- Holds a depth camera and a small speaker behind a robot's front window, aimed straight ahead.
- Heights are from the base plate's top, depths from the upright face on which both units' backs seat.
- Camera: 90 × 25 × 25 mm, 75 g, centred at 84 mm, two M3 threads 45 mm apart in its back.
- Speaker: 40 mm across, 45 g, centred at 51 mm, two M3 threads 24 mm apart.
- Base plate: two M5 threads 60 mm apart, 18 mm behind the seating face.
- Room: 110 mm wide between the legs of another stand; an electrical unit begins 35 mm behind the seating face.
- Jolts of 5 g from floor joints must not disturb the aim.
- 300 a year.

Two units facing forward above a flat base call for an angle with one bend. I laser-cut it from 3 mm S235, bend it once and zinc-plate it.

The upright is as wide as the camera, 90 mm, and 98 mm high, so the camera's back is supported over its full height. That width also gives the stiffness. A 5 g jolt on both units is about 6 N; taken at the camera's height, it bends the upright 0.03 mm, too little to matter for the aim.

The foot runs backward 27 mm, under the neighbouring stand and 8 mm short of the unit behind. Its two 5.5 mm holes stand 18 mm back, clear of the bend, so the screw heads lie flat.

Four 3.4 mm holes in the upright take the M3 screws from behind. The free corners are rounded to 4 mm for the hands that reach in there.

The part in CadQuery (millimetres):

```python
"""Camera bracket."""

import cadquery as cq

BASE_Z, BASE_T = 25, 10
FLOOR = BASE_Z + BASE_T  # top of the base plate
LENS_Z = 119
GRILLE_Z = 86
BRACKET_T = 3
CAMERA = (90, 25, 25)
CLEAR = {3: 3.4, 4: 4.5, 5: 5.5, 6: 6.6, 8: 9}  # clearance holes

BRACKET_FOOT, BRACKET_HOLE = 27, 18  # from the upright's outer face
CAMERA_FEET = [(s * 30, BRACKET_HOLE) for s in (-1, 1)]
CAMERA_SCREWS = [(s * 22.5, LENS_Z) for s in (-1, 1)] + [(s * 12, GRILLE_Z) for s in (-1, 1)]


def angle_bracket(width, high, foot, feet, thick=BRACKET_T, radius=BRACKET_T):
    """The upright's outer face is y = 0 and looks toward -y; the foot lies on z = 0."""
    bracket = (
        cq.Workplane("YZ")
        .polyline([(0, high), (0, 0), (foot, 0), (foot, thick), (thick, thick), (thick, high)])
        .close()
        .extrude(width / 2, both=True)
        .edges(cq.selectors.NearestToPointSelector((0, 0, 0)))
        .fillet(radius + thick)
        .edges(cq.selectors.NearestToPointSelector((0, thick, thick)))
        .fillet(radius)
        .edges("(|Y and >Z) or (|Z and >Y)")
        .fillet(4)
    )
    holes = cq.Workplane("XY").pushPoints(feet).circle(CLEAR[5] / 2).extrude(thick)
    return bracket.cut(holes)


def make_camera_bracket():
    bracket = angle_bracket(CAMERA[0], LENS_Z + 14 - FLOOR, BRACKET_FOOT, CAMERA_FEET)
    screws = (
        cq.Workplane("XZ")
        .pushPoints([(x, z - FLOOR) for x, z in CAMERA_SCREWS])
        .circle(CLEAR[3] / 2)
        .extrude(-BRACKET_T)
    )
    return bracket.cut(screws)


result = make_camera_bracket()
```
